A rubber safety edge goes round each half of the vehicle and must unclip without damage. Design the rail that it clips into.

Datum: vehicle centre, x toward this half's end. The rail lies on a square steel tube, 25.4 mm high. The tube's outer face runs at y = ±635 from x = 2, round corners of 125 mm radius, and across the end at x = 825.

The edge's foot needs a 14.4 mm mouth with lips 1.5 mm thick; its barbs are 17.4 across behind them. The foot has two legs, 10 mm apart, which reach 2.9 mm behind the lips. Its sealing lips cover a rail 22 wide and 8 high.

M6 screws through the tube hold the rail, at x = 60, 340 and 620 on both sides and y = 0 and ±390 on the end. Their heads are 13.6 across and 3.3 high, with a domed top on a flange 1.2 thick. The flange must lie under the foot's legs and the dome between them. A lead in a 9 mm grommet passes at y = -350 on the end. Yearly need: 120.

The foot asks for a lipped channel of constant section, which is sold as stock C-profile in 6063-T6. It is bent twice over a filler strip, which keeps the mouth from closing, and then drilled in a jig.

The section is 22 x 8 mm with a 2 mm floor and 1.5 mm lips. Inside it is 19 mm wide, so the 17.4 mm barbs have room. Between floor and lips are 4.5 mm, and the 3.3 mm screw heads lie below the lips. The foot's legs leave 4.5 - 2.9 = 1.6 mm over the floor, so the 1.2 mm flanges lie under them, and the domes, about 9 mm across at that height, stand in the 10 mm between them. The heads pass the 14.4 mm mouth with 0.4 mm a side, so the rail is screwed down from the front and the rubber then hides the screws.

At the corners the floor follows the tube at 125 mm radius. The lips' faces are 8 mm further out. The bend makes the whole section yield, so its neutral axis halves the area of 69 mm² and lies in the floor, 34.5 / 22 = 1.6 mm from the back. The lips therefore stretch by about 6.4 / 127 = 5 %.

The nine screw holes are 8 mm, which gives an M6 1 mm each way to take up errors in the bends. A tenth hole, 9 mm, takes the lead's grommet.

CAD program (build123d, mm):

```python
"""Edge rail."""

from functools import cache
from build123d import *

SIDES = (1, -1)  # the vehicle's two ends; this rail is drawn at +x
LENGTH = 1600
WIDTH = 1220
CORNER_R = 100
END, SIDE = LENGTH / 2, WIDTH / 2
TUBE = 25.4
BUMPER_GAP = 4
BUMPER_SCREWS_X, BUMPER_SCREWS_Y, BUMPER_LEAD_Y = (60, 340, 620), (-390, 0, 390), 350
GROMMET_HOLE = 9
EDGE_RAIL_W, EDGE_RAIL_H, EDGE_RAIL_FLOOR, EDGE_RAIL_WALL, EDGE_RAIL_MOUTH = 22, 8, 2, 1.5, 14.4  # the C-rail under the safety edge's lips
UP = Vector(0, 0, 1)
X = Vector(1, 0, 0)
Y = Vector(0, 1, 0)
FOOT = (Align.CENTER, Align.CENTER, Align.MIN)
CUT = Mode.SUBTRACT


def frame_at(origin, z=UP, x=None):
    return Location(Plane(origin=origin, x_dir=x, z_dir=z))


def rod(d, length, origin, way, mode=Mode.ADD):
    with Locations(frame_at(origin, way)):
        Cylinder(d / 2, length, align=FOOT, mode=mode)


BUMPER_SPOTS = [(e, spot) for e in SIDES for spot in [((e * x, -e * SIDE), -e * Y) for x in BUMPER_SCREWS_X] + [((e * END, e * y), e * X) for y in BUMPER_SCREWS_Y]
                + [((e * x, e * SIDE), e * Y) for x in BUMPER_SCREWS_X]]


def bumper_path(out):
    with BuildLine(mode=Mode.PRIVATE) as path:
        FilletPolyline((BUMPER_GAP / 2, -SIDE - out), (END + out, -SIDE - out), (END + out, SIDE + out), (BUMPER_GAP / 2, SIDE + out), radius=CORNER_R + out)
    return path.wire()


EDGE_RAIL_HOLES = [(8, *spot) for e, spot in BUMPER_SPOTS if e > 0] + [(GROMMET_HOLE, (END, -BUMPER_LEAD_Y), X)]
EDGE_PLANE = Plane((BUMPER_GAP / 2, -SIDE - TUBE, 0), -Y, -X)  # x outward from the tube, y up
EDGE_LIP = EDGE_RAIL_H - EDGE_RAIL_WALL


def both_halves(points):
    return points + [(x, -y) for x, y in points[::-1]]


EDGE_RAIL_SECTION = both_halves([(0, EDGE_RAIL_W / 2), (EDGE_RAIL_H, EDGE_RAIL_W / 2), (EDGE_RAIL_H, EDGE_RAIL_MOUTH / 2), (EDGE_LIP, EDGE_RAIL_MOUTH / 2),
                                 (EDGE_LIP, EDGE_RAIL_W / 2 - EDGE_RAIL_WALL), (EDGE_RAIL_FLOOR, EDGE_RAIL_W / 2 - EDGE_RAIL_WALL)])


@cache
def make_edge_rail():
    with BuildPart() as rail:
        with BuildSketch(EDGE_PLANE):
            Polygon(*EDGE_RAIL_SECTION[::-1], align=None)
        sweep(path=bumper_path(TUBE))
        for d, spot, way in EDGE_RAIL_HOLES:
            rod(d, EDGE_RAIL_FLOOR, Vector(spot) + way * TUBE, way, CUT)
    return rail.part


result = make_edge_rail()
```
